Design the terminal that joins one solid wire to a circuit board when the wire is pushed onto it, insulation and all. The conductor is 0.40 to 0.64 mm (26 to 22 AWG), the insulation 1.0 to 1.5 mm, the push about 15 N, and the current 1.5 A.

Heights are from the board's rear face. The wire comes to rest with its centre at 8.1 mm. The terminal stands in a plastic tower that ends at 10.7 mm, in a pocket 0.6 x 2.2 mm centred on the wire. The board is 1.0 mm thick, and its 0.7 mm solder hole lies 0.7 mm to one side of the wire's centre, along the pocket's length. Each jack takes eight, so 4,000,000 a year.

A forked blade does it: the wire is forced into a slot that cuts the insulation and squeezes the copper. It has to stay springy, so the material is phosphor bronze, 0.4 mm thick, tinned for solder and for the copper joint.

The slot is 0.33 mm wide, less than the smallest conductor's 0.40 mm. It ends 3.8 mm below the tip, which leaves two beams of about 0.83 mm, 2.3 mm long up to the resting wire. They can't part for 22 AWG within their spring: at 600 MPa each gives 600 x 2.3² / (3 x 110,000 x 0.42) = 0.02 mm there, and the pocket stops the tips after 0.1 mm a side, while the conductor is 0.31 mm wider than the slot. The beams take a set and the copper is squeezed for the rest. So a terminal that has held 22 AWG isn't to be used again for a thinner wire, and the push for 22 AWG, which may pass 15 N, is still to be measured. A V mouth, 1.3 mm wide and 0.8 mm deep, leads the wire in. The tip is at 9.6 mm, so the parallel slot starts at 8.8 mm and the resting wire is 0.7 mm inside it.

Below, the blade steps sideways by 0.7 mm to a 0.45 mm pin. A foot 1.0 mm wide rests on the rim of the hole, so that the push doesn't hang on the solder alone. Its two corner radii are only 0.05 mm, which leaves a flat of 0.9 mm and puts 0.1 mm of it on the rim at each side. Radii of 0.15 mm would leave 0.7 mm, just the hole's width. The piece is a flat blank with no bends. The slot gets its own punching station, since its width decides the joint.

The part in CadQuery (millimetres):

```python
"""IDC."""

import cadquery as cq

TAIL = 0.7
BOARD_X = 11.8
BOARD_T = 1.0
BOARD_BACK = BOARD_X + BOARD_T
IDC_T, IDC_W, IDC_PIN, IDC_TIP = 0.4, 2.0, 0.45, 22.4
IDC_SLOT, IDC_SLOT_L, IDC_MOUTH, IDC_VEE = 0.33, 3.8, 1.3, 0.8
IDC_FOOT, IDC_OFFSET = 1.0, 0.7  # the foot's width, and its step sideways from the wire's centre


def idc_edge(s):
    """One edge of the blade, as (x, y, corner radius), from the pin's end to the slot's root; x = 0 seats on the board."""
    tip, pin, foot = IDC_TIP - BOARD_BACK, IDC_OFFSET + s * IDC_PIN / 2, IDC_OFFSET + s * IDC_FOOT / 2
    # the foot's corners are nearly sharp, so that its flat reaches past the solder hole's rim
    return [(-BOARD_T - TAIL, pin, 0), (0, pin, 0.05), (0, foot, 0.05), (IDC_FOOT / 2, foot, 0.4), (IDC_W, s * IDC_W / 2, 0.4), (tip, s * IDC_W / 2, 0.2),
            (tip, s * IDC_MOUTH / 2, 0), (tip - IDC_VEE, s * IDC_SLOT / 2, 0), (tip - IDC_SLOT_L, s * IDC_SLOT / 2, 0.15)]


corners = idc_edge(1) + idc_edge(-1)[::-1]
blade = cq.Workplane("XY").polyline([c[:2] for c in corners]).close().extrude(IDC_T)
for x, y, r in corners:
    if r:
        blade = blade.edges(cq.selectors.NearestToPointSelector((x, y, IDC_T / 2))).fillet(r)

result = blade
```
